Each of a truck's two batteries stands on a shelf and must stay put when the truck brakes or hits a floor joint. Design the piece that holds one battery down; 80 a year.

Datum: the middle of the battery's top.
- The case is 169 × 307 mm and weighs 29.5 kg. Its length varies slightly, and its upper edges are rounded to 5 mm.
- Two terminal posts, 18 mm across, stand 55 mm to one side of the long centre line and 125 mm either way along it. Metal must stay at least 15 mm from them.
- Two M8 rods, in rubber sleeves that touch the case's long sides, rise from the shelf on the short centre line, 182 mm apart, and end 20 mm above the case.
- Rubber pads 2 mm thick go between case and clamp at both ends.
- Connectors hang 40 mm above the case.
- Design for 600 N in any level direction.

The rods lie on one centre line and the case needs catching at the ends of the other, so the clamp is a flat cross. Both arms are 40 mm wide. The long one passes the posts with 26 mm between edges.

Its ends bend down into 22 mm lips, which keep the case centred under the clamp. They can't take the 600 N along the case, for they only pass it to the rods' tops: 300 N on each M8 rod, 211 mm above the shelf, makes about 1,000 MPa even if the top can't tilt. Across the case, one rod gets the whole push through its sleeve: 600 N spread over 211 mm makes about 500 MPa even if the rod's top is held, and plain threaded rod yields well below that. So the case must be held by friction on the shelf, in every level direction. With 900 N in each rod and a friction of 0.3 for plastic on painted steel, that is 0.3 × (2 × 900 + 289) = 627 N. So tighten each nut to 1.5 N·m above the torque that it needs to run down the rod. Each lip stands 1.7 mm off the nominal case, so the 2 mm rubber pad is slightly squeezed and takes up the scatter. The inside bend radius of 4 mm clears the case's rounded edge.

The short arm is 202 mm long, with 9 mm holes at 182 mm for the rods. The case supports it to within 12 mm of each rod's middle, so 3 mm sheet is stiff enough: 900 N there makes 900 × 12 / (40 × 3² / 6) = 180 MPa, and S235 yields at 235 MPa.

It is laser-cut from S235 with two bends, which needs no tool of its own at 80 a year, and zinc-plated.

The part in build123d (millimetres):

```python
"""Battery clamp."""

from build123d import *

SIDES = (-1, 1)
CLEARANCE = {3: 3.4, 4: 4.5, 5: 5.5, 6: 6.6, 8: 9, 10: 11, 12: 13}
COVER_T = 3
BEND_R = 4
BATTERY = (169, 307, 211)
HOLD_DOWN_PITCH = 182
CLAMP_W = 40
CLAMP_LIP = 22
CLAMP_GAP = 1.7


def outline(*corners):
    """A closed outline through corners (u, v) or (u, v, radius)."""
    with BuildSketch() as sketch:
        area = sum(a[0] * b[1] - b[0] * a[1] for a, b in zip(corners, corners[1:] + corners[:1]))
        Polygon(*[c[:2] for c in (corners if area > 0 else corners[::-1])], align=None)
        for c in corners:
            if len(c) > 2:
                fillet(sketch.vertices().sort_by_distance((c[0], c[1], 0))[0], c[2])
    return sketch.sketch


def holes(d, places):
    with Locations(*places):
        Circle(d / 2, mode=Mode.SUBTRACT)


def grid(u, v, at=(0, 0)):
    return sorted({(at[0] + a * u / 2, at[1] + b * v / 2) for a in SIDES for b in SIDES})


def strip(corners, t, r):
    """The section of a bent strip: it lies to the left of the corners, with inside radius r."""
    ways = [(Vector(*b) - Vector(*a)).normalized() for a, b in zip(corners, corners[1:])]
    near, far = [], []
    for c, a, b in zip(corners, ways[:1] + ways, ways + ways[-1:]):
        left = Vector(-a.Y - b.Y, a.X + b.X) * (t / (1 + a.dot(b)))
        turn = a.cross(b).Z
        radii = [(), ()] if abs(turn) < 1e-9 else [(r + t,), (r,)][::1 if turn > 0 else -1]
        near.append((*c, *radii[0]))
        far.append((c[0] + left.X, c[1] + left.Y, *radii[1]))
    return outline(*near, *reversed(far))


half, arm = BATTERY[1] / 2 + CLAMP_GAP + COVER_T, HOLD_DOWN_PITCH / 2 + 10
with BuildPart() as clamp:
    extrude(Plane.YZ * strip([(half, -CLAMP_LIP), (half, COVER_T), (-half, COVER_T), (-half, -CLAMP_LIP)], COVER_T, BEND_R), CLAMP_W / 2, both=True)
    with BuildSketch():
        RectangleRounded(2 * arm, CLAMP_W, 5)
        holes(CLEARANCE[8], grid(HOLD_DOWN_PITCH, 0))
    extrude(amount=COVER_T)

result = clamp.part
```
